Two of these clamp a robot's tool plate between them and fix the height of a suction cup's holder, which makes 100,000 a year. The holder has an M14 x 1 barrel with 18.5 mm of thread, the plate has a 14.5 mm hole and is up to 6 mm thick, and 3 mm of thread must stay free for setting the height. Customers tighten them with an ordinary spanner in damp air, may fit them either way up, and hang only 19 N from the joint; weight on the robot's arm counts.

The thread leaves 18.5 − 6 − 3 = 9.5 mm for two nuts. Each is 4 mm thick, which gives four turns of the 1 mm pitch, ample for the 19 N and a spanner's clamping force.

It is 17 mm across flats, a common spanner size. The round bearing face is 16.5 mm across and overlaps the 14.5 mm hole by 1 mm all round. Both faces are chamfered at 30 degrees, so either can go against the plate.

The volume settles the process. Turned from hexagon bar, more than half of each slug would become chips, because the hole is so large. Cold forming from wire presses the hexagon, the chamfers and most of the hole, and then only a thin web is pierced and the thread tapped. C260 brass is ductile enough for that. The corners are rounded to 19.2 mm, so the metal needn't fill sharp corners in the die. Cold forming leaves stresses in the metal, and with a trace of ammonia in damp air they can crack this brass, even under thin nickel. So the tapped nuts are stress-relieved for an hour at about 260 °C. Nickel plating follows.

CAD program (CadQuery, mm):

```python
"""Lock nut."""

from math import cos, radians, tan
import cadquery as cq

BREAK = 0.2  # broken edges
THREAD_D = 14
NUT_AF, NUT_H, NUT_CORNER_D, NUT_FACE_D = 17, 4, 19.2, 16.5  # spanner size, DIN 475
NUT_CHAMFER = 30


def corner_chamfer(face_d, z, angle, way):
    """The ring that turns the corners off a hexagon, from a face at height z; way points into the metal."""
    outer_d = 1.25 * face_d
    depth = (outer_d - face_d) / 2 * tan(radians(angle))
    return (
        cq.Workplane("XZ")
        .polyline([(face_d / 2, z), (outer_d / 2, z), (outer_d / 2, z + way * depth)])
        .close()
        .revolve(360, (0, 0, 0), (0, 1, 0))
    )


nut = (
    cq.Workplane("XY")
    .polygon(6, NUT_AF / cos(radians(30)))
    .extrude(NUT_H)
    .intersect(cq.Workplane("XY").circle(NUT_CORNER_D / 2).extrude(NUT_H))
)
for z, way in ((0, 1), (NUT_H, -1)):
    nut = nut.cut(corner_chamfer(NUT_FACE_D, z, NUT_CHAMFER, way))
nut = nut.cut(cq.Workplane("XY").circle(THREAD_D / 2).extrude(NUT_H))
nut = nut.edges("%CIRCLE").edges(cq.selectors.RadiusNthSelector(0)).chamfer(BREAK)

result = nut
```
